We need the upper half of a thrust-bearing housing for a router's lead screw, one piece a year. Take the screw's axis and the housing's front face as datum.

The lower half is a stand 66 mm wide and 12.7 mm thick, whose top lies 0.25 mm below the axis. It has 2.2 mm pilot holes for 2.9 mm screws, 13.5 mm either side of the axis, 6.35 mm behind the front face and 10.5 mm deep.

The ball bearing is 15.875 mm across and 4.98 mm wide, with its front 1.6 mm behind the front face. It drops into the stand from the front, where nothing holds it, so your piece must take all forward thrust: 310 N at a stall. Lock nuts, 12.8 mm over their corners, turn on both sides of the bearing. The room is at 20 to 40 °C.

Forward thrust has only this piece to lean on, so the bearing sits in a closed groove, 15.875 mm across and 4.98 mm wide, with a 1.6 mm lip in front. Under 310 N the half-round lip shears over about 24.4 x 1.6 = 39 mm², or 8 MPa, which polyethylene takes.

The cap is routed from 12.7 mm HDPE board to match the stand. A T-slot cutter makes the groove, since a straight cutter can't reach behind the lip. The opening through the lip and rear wall is 13.5 mm, which clears the turning nuts and still leaves a shoulder for the bearing's outer ring.

The underside starts 0.25 mm above the axis. With the stand's 0.25 mm this leaves a 0.5 mm gap for the screws to close, so they grip the bearing before the halves meet. The cap is 36 mm wide and 16 mm high, leaving 8 mm over the bearing. A 25 mm screw then enters the stand by 8.75 mm.

CAD program (FreeCAD, mm):

```python
"""Bearing cap."""

import FreeCAD as App
import Part
from FreeCAD import Vector

FRONT = Vector(0, -1, 0)
UP = Vector(0, 0, 1)
SIDES = (-1, 1)
PLATE = 12.7
SPLIT = 0.5  # gap that a clamp's screws draw shut
ST29 = 2.9
CLEAR = {ST29: 3.2}
BEARING_D, BEARING_W = 15.875, 4.98
NUT_ROOM_D = 13.5  # clears a lock nut and leaves a shoulder for the outer ring
BEARING_CAP_W, BEARING_CAP_H, BEARING_CAP_SCREW, BEARING_LIP = 36, 16, 13.5, 1.6


def holes(shape, out, points, d, depth):
    """Holes into the face that looks along out."""
    return shape.cut([Part.makeCylinder(d / 2, depth, Vector(*point), -out) for point in points])


cap = Part.makeBox(BEARING_CAP_W, PLATE, BEARING_CAP_H - SPLIT / 2, Vector(-BEARING_CAP_W / 2, 0, SPLIT / 2))
cap = holes(cap, FRONT, [(0, 0, 0)], NUT_ROOM_D, PLATE)
cap = holes(cap, FRONT, [(0, BEARING_LIP, 0)], BEARING_D, BEARING_W)
cap = holes(cap, UP, [(side * BEARING_CAP_SCREW, PLATE / 2, BEARING_CAP_H) for side in SIDES], CLEAR[ST29], BEARING_CAP_H)

result = cap.removeSplitter()
Part.show(result)
```
